Each arm of a heavy quadcopter folds on a hinge. Design the frame's half. One design should serve all four corners.

Datum: x outward from the plane where the arm butts when open, y toward the hinge pin, z along it.

- Frame face at x = −60: M6 threads at y, z = ±18; 5 mm dowels at z = ±23; a 26 mm cable hole in the centre.
- Arm end: 58 mm wide, 57.8 high. Its knuckle, of 10 mm radius, turns 134° on a 10 × 70 mm shoulder screw at x = 0, y = 37.
- Catch for a 12 mm thick hook: an 8 × 30 mm shoulder screw at x = −11, y = −38.
- A cradle is screwed on either z side, with M4 at (−44, 16.5) and (−34, −16.5).
- Loads: 405 N m bending the arm upward; 1.5 kN on the catch.
- 400 a year, outdoors.

High bending in a short hinge calls for strong metal and true holes: 7075-T6, milled from a block, with both pins' holes reamed in one set-up.

The body is a box 60 mm wide and 70 high, open toward the arm. Its back is 11 mm thick for the M6 screws, its sides 4 mm, its top and bottom 7 mm. The cables run through the middle.

Two ears, 58 mm apart, take the arm's end with 0.2 mm of play. If the pin carried all the bending, each ear would see 405 / 0.064 = 6.3 kN. On the 5.5 × 10 mm that the hole's lead-in leaves, that is 115 MPa, far below yield. The ears' inner edges have 1 mm lead-ins for the arm.

The catch pin sits in two lugs, each 8.8 mm thick, with a 12.4 mm slot for the hook. The piece is the same above and below its middle, with cradle threads on both sides. Turned over, it fits every corner.

The model, in OpenSCAD:

```openscad
// Hinge fork.

$fn = 96;
eps = 0.01;

CLEAR_6 = 6.6;
LEAD_IN = 0.5;
ARM_WAY = 26;
FORK_LEN = 60;
FORK_W = 60;
FORK_H = 70;
FORK_GAP = 58;
FORK_EAR = 20;
FORK_BACK = 11;
FORK_POCKET = [52, 56];
FORK_BOLT = 18;
EAR_LEAD_IN = 1;
DOWEL_Z = 23;
DOWEL_FREE = 5.03;
PIN_Y = 37;
PIN_D = 10;
KNUCKLE_R = 10;
EAR_FRONT = [[FORK_EAR, 14 - FORK_W / 2], [FORK_EAR, FORK_W / 2 - 8], [KNUCKLE_R, PIN_Y + KNUCKLE_R]];
LATCH_Y = -38;
LATCH_CATCH = -11;
LATCH_PIN = 8;
LUG_R = 8;
LUG_H = 30;
LUG_GAP = 12.4;
CRADLE_SCREWS = [[-44, 16.5], [-34, -16.5]];
POCKET_R = 7.5;

half = FORK_W / 2;

function unit(v) = v / norm(v);

// The points of a fillet of radius r at corner p, between neighbours a and b.
function corner(a, p, b, r) =
    r == 0 ? [p] :
    let (
        u = unit(a - p),
        v = unit(b - p),
        h = acos(u * v) / 2,
        c = p + unit(u + v) * r / sin(h),
        start = p + u * r / tan(h) - c,
        from = atan2(start[1], start[0]),
        turn = sign(cross(p - a, b - p)) * (180 - 2 * h),
        n = ceil($fn * abs(turn) / 360)
    )
    [for (i = [0 : n]) c + r * [cos(from + turn * i / n), sin(from + turn * i / n)]];

// A polygon with a fillet radius for each corner.
module outline(points, radii) {
    n = len(points);
    polygon([
        for (i = [0 : n - 1])
            each corner(points[(i + n - 1) % n], points[i], points[(i + 1) % n], radii[i])
    ]);
}

// A hole down from the origin, open at both ends.
module drill(d, depth, lead_in = 0) {
    translate([0, 0, -depth - eps])
        cylinder(d = d, h = depth + 2 * eps);
    if (lead_in > 0)
        translate([0, 0, -lead_in])
            cylinder(r1 = d / 2, r2 = d / 2 + lead_in + eps, h = lead_in + eps);
}

// A rounded pocket going back from x = 0.
module pocket(size, depth, y = 0) {
    translate([-depth, y, 0])
        rotate([90, 0, 90])
            linear_extrude(depth + eps)
                offset(r = POCKET_R)
                    square([size[0] - 2 * POCKET_R, size[1] - 2 * POCKET_R], center = true);
}

// A pair of latch lugs, running straight into the wall at y = root.
module lug(x, root) {
    difference() {
        linear_extrude(LUG_H, center = true) {
            translate([x, LATCH_Y])
                circle(LUG_R);
            translate([x - LUG_R, LATCH_Y])
                square([2 * LUG_R, root - LATCH_Y + eps]);
        }
        translate([x, LATCH_Y, 0])
            cube([4 * LUG_R, 4 * LUG_R, LUG_GAP], center = true);
    }
}

module body() {
    linear_extrude(FORK_H, center = true)
        outline(
            [
                [-FORK_LEN, -half],
                [FORK_EAR - 14, -half],
                each EAR_FRONT,
                [-8, PIN_Y + KNUCKLE_R],
                [-34, half],
                [-FORK_LEN, half]
            ],
            [0, 0, KNUCKLE_R, 0, KNUCKLE_R, KNUCKLE_R, KNUCKLE_R, 0]
        );
    lug(LATCH_CATCH, -half);
}

difference() {
    body();

    // the arm's end nests between the ears
    translate([0, -FORK_W, -FORK_GAP / 2])
        cube([FORK_LEN, 2 * FORK_W, FORK_GAP]);

    // room for the knuckle
    pocket([56, FORK_GAP], KNUCKLE_R + 3, PIN_Y);

    pocket(FORK_POCKET, FORK_LEN - FORK_BACK);

    translate([-FORK_LEN, 0, 0])
        rotate([0, -90, 0])
            drill(ARM_WAY, FORK_BACK, LEAD_IN);

    for (y = [-FORK_BOLT, FORK_BOLT], z = [-FORK_BOLT, FORK_BOLT])
        translate([FORK_BACK - FORK_LEN, y, z])
            rotate([0, 90, 0])
                drill(CLEAR_6, FORK_BACK);

    for (s = [0, 1])
        mirror([0, 0, s]) {
            // lead-in for the arm's end
            for (i = [0 : len(EAR_FRONT) - 2]) {
                start = EAR_FRONT[i];
                way = EAR_FRONT[i + 1] - start;
                translate([start[0], start[1], FORK_GAP / 2])
                    rotate([0, 90, atan2(way[1], way[0])])
                        cylinder(r = EAR_LEAD_IN, h = 2 * FORK_W, center = true, $fn = 4);
            }

            translate([-FORK_LEN, 0, DOWEL_Z])
                rotate([0, -90, 0])
                    drill(DOWEL_FREE, FORK_BACK, LEAD_IN);

            translate([0, PIN_Y, FORK_H / 2])
                drill(PIN_D, FORK_H / 2, LEAD_IN);

            translate([LATCH_CATCH, LATCH_Y, LUG_H / 2])
                drill(LATCH_PIN, LUG_H / 2, LEAD_IN);

            for (p = CRADLE_SCREWS)
                translate([p[0], p[1], FORK_H / 2])
                    drill(4, (FORK_H - FORK_POCKET[1]) / 2);
        }
}
```
